Two cross bars carry the landing legs of a small helicopter. This part ties them together from below, so that the frame cannot twist out of square when the skids grip the ground and the rotor turns.

- Datum: the rotor mast's axis, seen from below.
- Bars: 64 mm long and 16 mm wide, centred 158 mm ahead of the mast and 158 mm behind it. Their undersides are level.
- Each bar has two M3 threads from below, 15 mm either side of the centre line.
- Side plates stand 64 mm apart; the part goes between them.
- The mast's end and its collar, 26 mm across, pass down through the middle and turn.
- Load: the rotor's peak torque of 50 N m, which is 158 N sideways at each bar, in opposite directions.
- Every gram counts in flight.
- Quantity: 300 a year.

A flat panel is stiff against this racking load and needs only four screws. It is laser-cut from 1.5 mm 7075-T6 sheet.

The outline is 63 x 332 mm: half a millimetre free on each side between the side plates, and level with the outer edges of both bars. The middle hole is 36 mm across and clears the turning collar by 5 mm all round.

Four windows of 46 x 54 mm take out much of the rest. Together with the middle hole they remove about half of the panel's mass, and leave rails 8.5 mm wide along both edges.

Each rail carries 79 N across a window, so it bends with 79 × 27 = 2,130 N mm, and 2,130 / (1.5 × 8.5² / 6) = 118 MPa. The same load pulls one rail lengthwise and pushes the other. At the outer windows, centred 116 mm from the mast, that is 158 × 116 / 54.5 = 336 N, which adds 336 / (1.5 × 8.5) = 26 MPa and makes 144 MPa.

The weak section is the 8 mm cross web between two neighbouring windows. The windows are 62 mm apart from centre to centre, so each rail bends the web's end with 79 × 62 = 4,900 N mm. At the window's side, 4,900 × 23 / 27.25 = 4,140 N mm of that is left, and 4,140 / (1.5 × 8² / 6) = 259 MPa, with the corner radii left out. The alloy yields at about 470 MPa, 1.8 times that. The 10 mm corner radii keep the stress from gathering where rails and cross webs meet.

CAD program (FreeCAD, mm):

```python
"""Base plate."""

import FreeCAD as App
import Part
from FreeCAD import Vector

SIDES = (1, -1)
CLEAR = {3: 3.4, 4: 4.5, 5: 5.5, 6: 6.6}  # ISO 273 medium
BOW_Y = 158
FRAME_HALF = 32
BAR_W = 16
BAR_HOLE_X = 15
SHEET_T = 1.5


def corners(size):
    return [(a * size[0] / 2, b * size[1] / 2) for a in SIDES for b in SIDES]


def rounded_plate(length, width, radius, y=0):
    box = Part.makeBox(length, width, SHEET_T, Vector(-length / 2, y - width / 2, 0))
    upright = [e for e in box.Edges if e.BoundBox.ZLength > SHEET_T / 2]
    return box.makeFillet(radius, upright)


plate = rounded_plate(2 * FRAME_HALF - 1, 2 * BOW_Y + BAR_W, 3)

cutouts = [Part.makeCylinder(18, SHEET_T)]
cutouts += [rounded_plate(46, 54, 10, s * y) for s in SIDES for y in (54, 116)]
cutouts += [
    Part.makeCylinder(CLEAR[3] / 2, SHEET_T, Vector(x, y, 0))
    for x, y in corners((2 * BAR_HOLE_X, 2 * BOW_Y))
]

result = plate.cut(cutouts).removeSplitter()
Part.show(result)
```
